This piece is one half of an arm's elbow and carries the forearm tube. Measure from the joint axis and the plane where the halves meet. The other hub is 40 mm across, and the joint is 46 mm wide. A friction ring, 37.4 mm across, tapers at 30 degrees to the axis from 0.5 mm off the plane. An M8 bolt has a 9 mm knurled neck to be pressed in. A rope drum, 30.5 mm across with an 18.9 mm bore, turns in this half up to 13.3 mm from the plane and needs oil; its rope, with a 5 mm ball, is threaded in from the tube and meets the drum 14 mm from the axis and 9.5 mm from the plane. The tube, 41 x 16 mm inside, starts 30 mm from the axis, centred 9.5 mm to one side, with a screw hole 10.5 mm from its end. The other half's stop lug stands 2.5 mm past the plane, to be met at 54 degrees between the necks. The joint opens to 255 degrees, where the necks meet. Loads are 11 N m and 380 N in the rope. Yearly need: 3,000.

Hub, hollow neck and tongue make one A380 die casting, since the drum's pocket and the rope's way can be cored. Machining then gives the fits: the 30 degree cone, an 18.8 mm journal for the drum, and the tongue.

The tongue is 16 mm long and 0.15 mm smaller than the tube all round, which leaves room for adhesive. An M2.5 cross hole takes the tube's screw. The rope's way tapers from 7 to about 5.6 mm, so the 5 mm ball passes.

The bolt hole is 8.1 mm, opened to 9 mm for the outer 7 mm to grip the knurl. A lug beside it reaches 2.5 mm past the plane to meet the other one; its back is ramped. The drum gets its oil from a thin film of grease, put on the journal at assembly, which is enough for so slow a drum. Oil from a hole in the outer face would also run to the friction ring, since the pocket widens toward its mouth. An oiled ring keeps only about a third of its dry friction, and the forearm can drop. So the hub has no oil hole, and the grease is kept off the cone and the ring. The pocket's two webs start 14 mm from the plane, 0.7 mm clear of the drum.

CAD program (OpenSCAD, mm):

```openscad
// Elbow end.

$fn = 96;

DRAFT = 1;
CORE_DRAFT = 2;
STOCK = 0.4;
ARM_W = 46;
ARM_T = 21;
ARM_R = 3.5;
ARM_WALL = 2.5;
HUB_R = 20;
HUB_GAP = 0.5;
NECK = 30;
OFFSET = HUB_R - ARM_T / 2;
TONGUE_W = ARM_W - 2 * ARM_WALL;
TONGUE_T = ARM_T - 2 * ARM_WALL;
TONGUE_L = 16;
TONGUE_R = 3.5;
SCREW_AT = 10.5;
BOND = 0.15;  // epoxy all round each tongue
// angles between two necks; folded, the lugs in the hubs meet, and opened, the necks do
FOLDED = 54;
OPENED = 255;
POCKET_D = 32.5;
POCKET_Z = 18.5;
ARBOR_D = 20;
JOURNAL_D = 18.8;
JOURNAL_Z = 13.6;
LUG_H = 2.5;
WEB_Z = 14;
WEB_T = 3.5;
LINING_D = 37.4;
CONE = 30;
CONE_DEPTH = 6.5;
ROPE_R = 14;
ROPE_Z = 9.5;
ROPE_END = 5;
BOLT_M = 8;
RIB_D = 9;  // the bolt's knurled neck, which is pressed into the hub
RIB_L = 7;
SCREW_M = 2.5;
LUG_ROOT = LUG_H + 2 * HUB_GAP;
top = ARM_W / 2;
eps = 0.01;

function polar(r, angle) = r * [cos(angle), sin(angle)];

function slope(length, angle) = length * tan(angle);

function reversed(list) = [for (i = [len(list) - 1:-1:0]) list[i]];

// [inset, height] of points up a drafted wall of height h, whose top edge has a fillet r
function rim(h, r, draft, steps = 24) = [
    [0, 0],
    for (i = [0:steps])
        let (a = draft + (90 - draft) * i / steps)
        [slope(h - r, draft) + r / cos(draft) - r * cos(a), h - r + r * sin(a)]
];

// A round boss or core from z = start to end, narrowing as it goes.
module peg(d, start, end, draft = CORE_DRAFT) {
    length = abs(end - start);
    translate([0, 0, start])
        rotate([end > start ? 0 : 180, 0, 0])
            cylinder(h = length, r1 = d / 2, r2 = d / 2 - slope(length, draft));
}

// Hub and neck, widest at z = HUB_GAP, with a 1 mm fillet where they meet.
module hub_and_neck() {
    low = HUB_R - ARM_T;
    x = sqrt(pow(HUB_R + 1, 2) - pow(low - 1, 2));
    below = rim(top + HUB_GAP, ARM_R, 0.7);
    above = rim(top - HUB_GAP, ARM_R, 0.7);
    wall = [
        for (i = [len(below) - 1:-1:1]) [below[i].x, HUB_GAP - below[i].y],
        for (p = above) [p.x, HUB_GAP + p.y]
    ];
    outer = [for (p = wall) [HUB_R - p.x, p.y]];
    inner = [for (p = wall) [low + p.x, p.y]];

    rotate_extrude()
        polygon(concat([[0, -top]], outer, [[0, top]]));

    rotate([90, 0, 90])
        linear_extrude(NECK)
            polygon(concat(outer, reversed(inner)));

    // fillet
    difference() {
        translate([0, 0, -top])
            linear_extrude(2 * top)
                polygon([[0, 0], [x, low - 1], [x, OFFSET]]);
        translate([x, low - 1, 0])
            rotate_extrude()
                polygon(concat(
                    [[0, -top - 1], [1 + wall[0].x, -top - 1]],
                    [for (p = wall) [1 + p.x, p.y]],
                    [[1 + wall[len(wall) - 1].x, top + 1], [0, top + 1]]
                ));
    }
}

// Outline of the room for the mating hub and neck.
module room(r) {
    way = 271.6 - OPENED;
    start = polar(r, way);
    end = start + polar(30, way + 90);
    hull() {
        circle(r);
        polygon([start, end, [-r, end.y]]);
    }
}

module mating() {
    hull() {
        translate([0, 0, HUB_GAP - eps])
            linear_extrude(eps)
                room(HUB_R + 0.4);
        translate([0, 0, -top - 1])
            linear_extrude(eps)
                room(HUB_R + 0.4 + slope(top + 1 + HUB_GAP, DRAFT));
    }
}

module tongue() {
    r = TONGUE_R - BOND;
    translate([NECK - eps, OFFSET, 0])
        rotate([0, 90, 0])
            linear_extrude(TONGUE_L + eps)
                offset(r)
                    square([TONGUE_W - 2 * BOND - 2 * r, TONGUE_T - 2 * BOND - 2 * r], center = true);
}

// The neck is cored from the tongue's end, with a way for the rope into the hub
module cores() {
    core_x0 = 3;
    core_x1 = TONGUE_W / 2 - 2.8;
    core_y = TONGUE_T / 2 - 2.6;
    core_r = 2.5;
    difference() {
        translate([NECK + TONGUE_L, OFFSET, 0])
            rotate([0, -90, 0])
                for (side = [-1, 1])
                    hull()
                        for (x = [core_x0 + core_r, core_x1 - core_r], y = [-1, 1])
                            translate([side * x, y * (core_y - core_r), 0])
                                peg(2 * core_r, -eps, TONGUE_L + 15, 1.5);
        peg(2 * HUB_R, 0, top);
        peg(2 * HUB_R + 8.5, -top, 0);
    }
}

module rope() {
    translate([NECK + TONGUE_L, ROPE_R - 1.7, ROPE_Z])
        rotate([0, -90, 0])
            peg(ROPE_END + 2, -eps, TONGUE_L + NECK, DRAFT);
}

// pocket for the drum, and the cone at its mouth
module pocket() {
    start = HUB_GAP - STOCK;
    rotate_extrude()
        polygon(concat(
            [[0, start]],
            [for (p = rim(POCKET_Z - start, 0.8, CORE_DRAFT)) [POCKET_D / 2 - p.x, start + p.y]],
            [[0, POCKET_Z]]
        ));
    peg(LINING_D + 2 * slope(eps, CONE), HUB_GAP - eps, HUB_GAP + CONE_DEPTH, CONE);
}

// arbor and its journal, which is greased thinly at assembly
module arbor() {
    translate([0, 0, LUG_ROOT])
        cylinder(h = POCKET_Z - LUG_ROOT + eps, d = JOURNAL_D);
    peg(ARBOR_D, POCKET_Z + eps, JOURNAL_Z, DRAFT);
}

// two webs join the arbor to the pocket's wall, clear of the drum
module webs() {
    length = 2 * (HUB_R - 2.5);
    height = POCKET_Z + 0.5 - WEB_Z;
    narrowing = 2 * slope(height, CORE_DRAFT);
    translate([0, 0, POCKET_Z + 0.5])
        rotate([180, 0, 0])
            linear_extrude(height, scale = [1 - narrowing / WEB_T, 1 - narrowing / length])
                square([WEB_T, length], center = true);
}

// the stop lug has a ramp at its back
module lug() {
    difference() {
        peg(JOURNAL_D - 0.1, LUG_ROOT + eps, -LUG_H);
        peg(BOLT_M + 0.4, LUG_ROOT + 2 * eps, -LUG_H - eps, -CORE_DRAFT);
        for (side = [[-FOLDED / 2, -1, CORE_DRAFT], [178 - OPENED / 2, 1, 45]]) {
            angle = side[0];
            way = side[1];
            lean = side[2];
            rotate([0, 90 + lean, angle + way * 90])
                translate([-2 * HUB_R, -2 * HUB_R, 0])
                    cube([4 * HUB_R, 4 * HUB_R, 2 * HUB_R]);
        }
    }
}

// holes for the bolt, its knurled neck and the tongue's screw
module bolt_hole() {
    cylinder(h = top + 1, d = BOLT_M + 0.1);
}

module rib_hole() {
    rotate_extrude()
        polygon([
            [0, top + 0.5],
            [RIB_D / 2, top + 0.5],
            [RIB_D / 2, top - RIB_L],
            [0, top - RIB_L - 0.3 * RIB_D]
        ]);
}

module screw_hole() {
    translate([NECK + SCREW_AT, 0, 0])
        rotate([-90, 0, 0])
            cylinder(h = HUB_R, d = SCREW_M);
}

difference() {
    union() {
        difference() {
            union() {
                // hub and neck, with room for the mating hub and neck
                difference() {
                    hub_and_neck();
                    mating();
                }
                tongue();
            }
            cores();
            rope();
            pocket();
        }
        arbor();
        webs();
        lug();
    }
    bolt_hole();
    rib_hole();
    screw_hole();
}
```
